- One of two pins, upper and lower, on which an oven door swings. The door is lifted into place between two fixed brackets before the pins go in, and comes off the same way.
- Datum: the bracket's outer face, away from the door. The bracket is 5 mm steel, and its hole can be made to suit.
- The door's plastic bush has an 8 mm bore and lies from 6 to 13.5 mm beyond the datum.
- Side load: the door weighs about 100 N, 212 mm from the axis, and someone may lean on its edge with 70 N, 441 mm out. With the bushes 414 mm apart, that is (100 × 212 + 70 × 441) / 414 = 126 N. Folded right back, the door stops against the upper bracket, 37 mm from the axis. If the 70 N then pushes it on, the upper pin takes 70 × (441 - 37) / 37 = 764 N.
- The lower bracket's outer face is only 23 mm above the bench. Tools reach it from the side.
- Indoor air and alcohol wipes. 2,000 a year.

The pin has to enter from outside and stay in, so I make it a screw with a plain journal. It is turned from 14 mm hexagon bar, which leaves a head for a flat spanner from the side. With a head of 2.5 mm it is 18.5 mm long in all, so the lower one comes out without lifting the oven.

The thread is M10 x 1. Its hole lets the 8 mm journal through, and the fine pitch gives three turns in the 5 mm bracket. A neck 8.6 mm across under the head lets the head seat fully. The door swings to and fro on the pin and could work it loose, so the thread is set in medium-strength thread locker, which a spanner can still undo.

The journal is 7.94 mm in the 8 mm bush. Its full diameter runs 1 mm past the bush, and then a taper leads it in. The load acts 4.75 mm from the bracket. With the door pushed against its stop, that gives 764 × 4.75 / (π × 7.94³ / 32) = 74 MPa, which is little for C45, with its yield point of about 340 MPa. Nickel plating keeps rust off the running surface.

CAD program (FreeCAD, mm):

```python
"""Hinge pin. It is screwed into its bracket until the head seats, with a spanner from the side."""

import math

import FreeCAD as App
import Part
from FreeCAD import Vector

HINGE_T = 5
PIN_D = 8
PIN_L = 16
PIN_M = 10
PIN_AF = 14
PIN_HEAD_T = 2.5
PIN_NECK, PIN_RELIEF = 8.6, 1.2


def turned(profile):
    """A round piece from its half section, as (radius, z)."""
    points = [Vector(r, 0, z) for r, z in profile]
    face = Part.Face(Part.makePolygon(points + points[:1]))
    return face.revolve(Vector(0, 0, 0), Vector(0, 0, 1), 360)


def hexagon(af, z, height):
    radius = af / 2 / math.cos(math.radians(30))
    points = [Vector(radius * math.cos(math.radians(60 * i)), radius * math.sin(math.radians(60 * i)), z)
              for i in range(6)]
    face = Part.Face(Part.makePolygon(points + points[:1]))
    return face.extrude(Vector(0, 0, height))


HINGE_PIN = [(PIN_D / 2 - 0.8, -PIN_L), (PIN_D / 2 - 0.03, 1.5 - PIN_L), (PIN_D / 2 - 0.03, -HINGE_T), (PIN_M / 2 - 0.5, 0.2 - HINGE_T),
             (PIN_M / 2, 0.7 - HINGE_T), (PIN_M / 2, -PIN_RELIEF), (PIN_NECK / 2, -PIN_RELIEF), (PIN_NECK / 2, 0)]


def solid_round(outline):
    return turned([(0, outline[0][1]), *outline, (0, outline[-1][1])])


pin = solid_round(HINGE_PIN)
pin = pin.fuse(hexagon(PIN_AF, 0, PIN_HEAD_T)).removeSplitter()

result = pin
Part.show(result)
```
